Closing plate under the frame of an indoor toy quadcopter. Datum: craft centre, z = 0 at the frame's lower edge, up positive.

- Closes four ring channels about (±42.8, ±42.8), open between radii 37.8 and 41.9, the 4.1 wide inward spokes up to the motor cups' screw ears, which end 18.2 from the rotor axes, and the deck out to 56.8 on each axis.
- Keeps a light strip up in each ring: radius 38.45 to 38.9, lower edge at z 2.4. Its leads enter from the deck, beside the inward spoke.
- Holds four sensor sleeves, 5 in diameter and 6 long, in notches open from below. Axes at z 5.3, mouths 57.6 from the centre.
- 1.4 mm screws: two per ring, 36 from the rotor axis at ±60° to the outward diagonal; four more at 27 on the x and y axes, shared with the belly.
- Two 5 mm sensors pass at y ±20.5, and a battery pigtail at (-17.4, -1), whose 4 x 6 socket is threaded through. A pull on the pigtail must not bend the board, underside at z 4.5.
- A foam pad presses the battery, 32 x 20 and centred at (3, 0), up against the plate. Air must reach the deck from the battery bay, which ends at y ±12.4.
- 200,000 a year; 1.5 m falls.

This is a large, thin cover that locates small parts and flexes in a crash, so it is one PP moulding. The plate is 0.7 mm thick and lies inside the channels with 0.28 mm to each wall, which allows for shrinkage over a piece this wide.

In each ring a rib 0.7 wide at its foot and 1.6 high ends 0.1 mm under the light strip. It stops short beside the inward spoke, where the strip's leads come in. Two more ribs stiffen each spoke strip.

Each sensor sleeve rests on two saddles, and a third stands behind its diode, so the sleeve needs no fastener. Two posts rise to the board's underside on both sides of the pigtail's window and take a pull on the leads.

Screw holes are 1.6 mm and sensor windows 5.6 mm. A 9 x 1.4 mm slot beside the cell lets air through. Ribs, posts and saddles all stand on one face, so a plain two-plate mould makes the piece. The ribs run round most of each ring, and with upright sides they would drag on the steel, so they have 1° of draft a side, which leaves 0.64 mm at their tips.

The part in FreeCAD (millimetres):

```python
"""Lower frame. Closes the rings, the deck and the inward spokes from below.
Here z = 0 is the ground under the craft's feet; the brief's z = 0, the frame's lower edge, is Z_SEAM."""

import math
import FreeCAD as App
import Part
from FreeCAD import Vector

ROTOR = 42.8  # rotor axes from the centre, in x and in y
DIAGONAL = ROTOR * math.sqrt(2)
CORNERS = (45, -45, -135, 135)  # front left, front right, rear right, rear left
WALL = 0.8
DRAFT = 1
LEAN = math.tan(math.radians(DRAFT))
PLAY = 0.15  # between mouldings
LEAD_IN = 0.3
Z_SEAM = 26.3
RING_R, RING_HALF = 39.85, 2.85
SPOKE_HALF = 2.85
OUTER_SPOKES = (60, -60)
WEB_END = 57.6
CLEAR_D = 1.6
RING_SCREW_R = 36
NOSE_SCREW = (-16.3, 0.5)  # in the inward spoke, off its middle so that the leads pass
BELLY_SCREW_R = 27
LID_T, LID_PLAY, LID_RIB_W, LID_RIB_H, LID_RIB_GAP = 0.7, 0.28, 0.7, 1.6, 24  # the lower frame
Z_LID = Z_SEAM + LID_T
CUP_EAR_W = 3.8  # the motor cups' screw ears, which lie in the spokes' channels
SLEEVE_D, SLEEVE_L, Z_SENSOR = 5, 6, 31.6
DIODE_D = 3
DIODE_FLANGE_H = 1
STRIP_T = 0.45
STRIP_R = 38.9  # a strip's outer face, which springs out against guides in the main frame
EYE_Y = 20.5
EYE_D = 5
CELL_W = 20
VENT_L = 9
VENT_W = 1.4
Z_BOARD = 30.8
BT_X = -17.4
PIGTAIL_WINDOW_Y, PIGTAIL_WINDOW, BOARD_POST_D, BOARD_POST_PITCH = -1, (5.2, 7.4), 1.6, 9.6

ORIGIN, X_AXIS, Z_AXIS = Vector(0, 0, 0), Vector(1, 0, 0), Vector(0, 0, 1)


def pod_place(corner):
    turn = App.Placement(ORIGIN, App.Rotation(Z_AXIS, corner))
    return turn * App.Placement(Vector(DIAGONAL, 0, 0), App.Rotation())


def spoke_points(radius):
    """Points on the two outer spokes of a pod."""
    return [Vector(radius * math.cos(math.radians(a)), radius * math.sin(math.radians(a)), 0) for a in OUTER_SPOKES]


def on_pods(shape):
    return [shape.transformed(pod.toMatrix()) for pod in pods]


def on_quarters(shape):
    return [shape.rotated(ORIGIN, Z_AXIS, angle) for angle in (0, 90, 180, 270)]


def plate_box(length, width, x, y):
    """A piece of the plate, centred on (x, y)."""
    return Part.makeBox(length, width, LID_T, Vector(x - length / 2, y - width / 2, Z_SEAM))


def rounded_plate_box(length, width, radius, x, y):
    box = plate_box(length, width, x, y)
    return box.makeFillet(radius, [e for e in box.Edges if e.BoundBox.ZLength > LID_T / 2])


def hole(d, x, y):
    return Part.makeCylinder(d / 2, LID_T, Vector(x, y, Z_SEAM))


def slot(length, width, x, y):
    a, r = (length - width) / 2, width / 2
    p1, p2 = Vector(x + a, y - r, Z_SEAM), Vector(x + a, y + r, Z_SEAM)
    p3, p4 = Vector(x - a, y + r, Z_SEAM), Vector(x - a, y - r, Z_SEAM)
    wire = Part.Wire([
        Part.Arc(p1, Vector(x + a + r, y, Z_SEAM), p2).toShape(),
        Part.LineSegment(p2, p3).toShape(),
        Part.Arc(p3, Vector(x - a - r, y, Z_SEAM), p4).toShape(),
        Part.LineSegment(p4, p1).toShape(),
    ])
    return Part.Face(wire).extrude(Vector(0, 0, LID_T))


def tapered_box(length, width, height, taper, x, y):
    """A box on the plate, centred on (x, y), that narrows upward by the taper."""
    a, b = length / 2, width / 2
    lean = height * math.tan(math.radians(taper))
    box = Part.makeWedge(-a, 0, -b, -b + lean, -a + lean, a, height, b, b - lean, a - lean)
    return box.rotated(ORIGIN, X_AXIS, 90).translated(Vector(x, y, Z_LID))


def star(flank_r, tip):
    """The room between four circles about the rotor axes, cut square at its tips."""
    flanks = [hole(2 * flank_r, x, y) for x in (-ROTOR, ROTOR) for y in (-ROTOR, ROTOR)]
    return plate_box(2 * tip, 2 * tip, 0, 0).cut(flanks)


def turned_body(profile):
    """A body of revolution about Z from (radius, z) corners, with its seam on the inward spoke's side."""
    points = [Vector(-r, 0, z) for r, z in profile]
    return Part.Face(Part.makePolygon(points + points[:1])).revolve(ORIGIN, Z_AXIS, 360)


def post(d, z_root, z_tip, x, y):
    """A round boss that narrows by the draft from its root to d at its tip."""
    height = z_tip - z_root
    return Part.makeCone(d / 2 + height * LEAN, d / 2, height, Vector(x, y, z_root))


NOSE_EAR_END = CUP_EAR_W / 2 - NOSE_SCREW[0]


def lid_ring(inset, strip_w):
    outer, inner = RING_R + RING_HALF - inset, RING_R - RING_HALF + inset
    ring = turned_body([(inner, Z_SEAM), (outer, Z_SEAM), (outer, Z_LID), (inner, Z_LID)])
    length = RING_R - NOSE_EAR_END
    strip = plate_box(length, strip_w, -NOSE_EAR_END - LID_PLAY - length / 2, 0)
    ear = rounded_plate_box(6, strip_w, 1, RING_SCREW_R + 0.5, 0)
    return ring.multiFuse([strip] + [ear.rotated(ORIGIN, Z_AXIS, angle) for angle in OUTER_SPOKES])


def strip_rib():
    """The rib under a light strip, open beside the inward spoke; it narrows upward by the draft."""
    middle, foot, z_tip = STRIP_R - STRIP_T / 2, LID_RIB_W / 2, Z_LID + LID_RIB_H
    tip = foot - LID_RIB_H * LEAN
    rib = turned_body([(middle - foot, Z_LID), (middle + foot, Z_LID), (middle + tip, z_tip), (middle - tip, z_tip)])
    return rib.cut(tapered_box(LID_RIB_GAP, LID_RIB_GAP, LID_RIB_H, -DRAFT, -RING_R, 0))


def spoke_ribs(strip_w):
    length = RING_R - NOSE_EAR_END - 8
    x, y = -NOSE_EAR_END - 1 - length / 2, (strip_w - LID_RIB_W) / 2
    return [tapered_box(length, LID_RIB_W, LID_RIB_H, DRAFT, x, side * y) for side in (-1, 1)]


def saddle(x, d):
    tab = tapered_box(WALL, SLEEVE_D - PLAY, Z_SENSOR - d / 3 - Z_LID, DRAFT / 2, x + WALL / 2, 0)
    return tab.cut(Part.makeCylinder(d / 2, 4 * WALL, Vector(x - 2 * WALL, 0, Z_SENSOR), X_AXIS))


inset = WALL + LID_PLAY
strip_w = 2 * (SPOKE_HALF - inset)
pods = [pod_place(corner) for corner in CORNERS]

plate = star(RING_R, WEB_END - inset).multiFuse(
    on_pods(lid_ring(inset, strip_w)) + on_quarters(plate_box(2 - PLAY, SLEEVE_D - PLAY, WEB_END - 1, 0))
)

# screw holes, windows for the downward sensors and the battery's pigtail, and a vent
screws = [pod.multVec(point) for pod in pods for point in spoke_points(RING_SCREW_R)]
openings = [hole(CLEAR_D, p.x, p.y) for p in screws]
openings += on_quarters(hole(CLEAR_D, BELLY_SCREW_R, 0))
openings += [hole(EYE_D + 2 * LEAD_IN, 0, y) for y in (-EYE_Y, EYE_Y)]
openings.append(rounded_plate_box(*PIGTAIL_WINDOW, 1, BT_X, PIGTAIL_WINDOW_Y))
openings.append(slot(VENT_L, VENT_W, 0, (CELL_W + VENT_W + 1) / 2))
plate = plate.cut(openings).removeSplitter()

# drafted ribs that carry the light strips, and that stiffen the inward spokes
details = on_pods(strip_rib())
for rib in spoke_ribs(strip_w):
    details += on_pods(rib)

# two posts under the board take a pull on the pigtail
for side in (-1, 1):
    details.append(post(BOARD_POST_D, Z_LID, Z_BOARD, BT_X, PIGTAIL_WINDOW_Y + side * BOARD_POST_PITCH / 2))

# two saddles keep each sensor sleeve in its notch, and a third stands behind its diode
details += on_quarters(saddle(WEB_END - PLAY / 2 - WALL, SLEEVE_D))
details += on_quarters(saddle(WEB_END - SLEEVE_L + LEAD_IN, SLEEVE_D))
details += on_quarters(saddle(WEB_END - SLEEVE_L - DIODE_FLANGE_H - PLAY - WALL, DIODE_D - 1))

result = plate.multiFuse(details).removeSplitter()
Part.show(result)
```
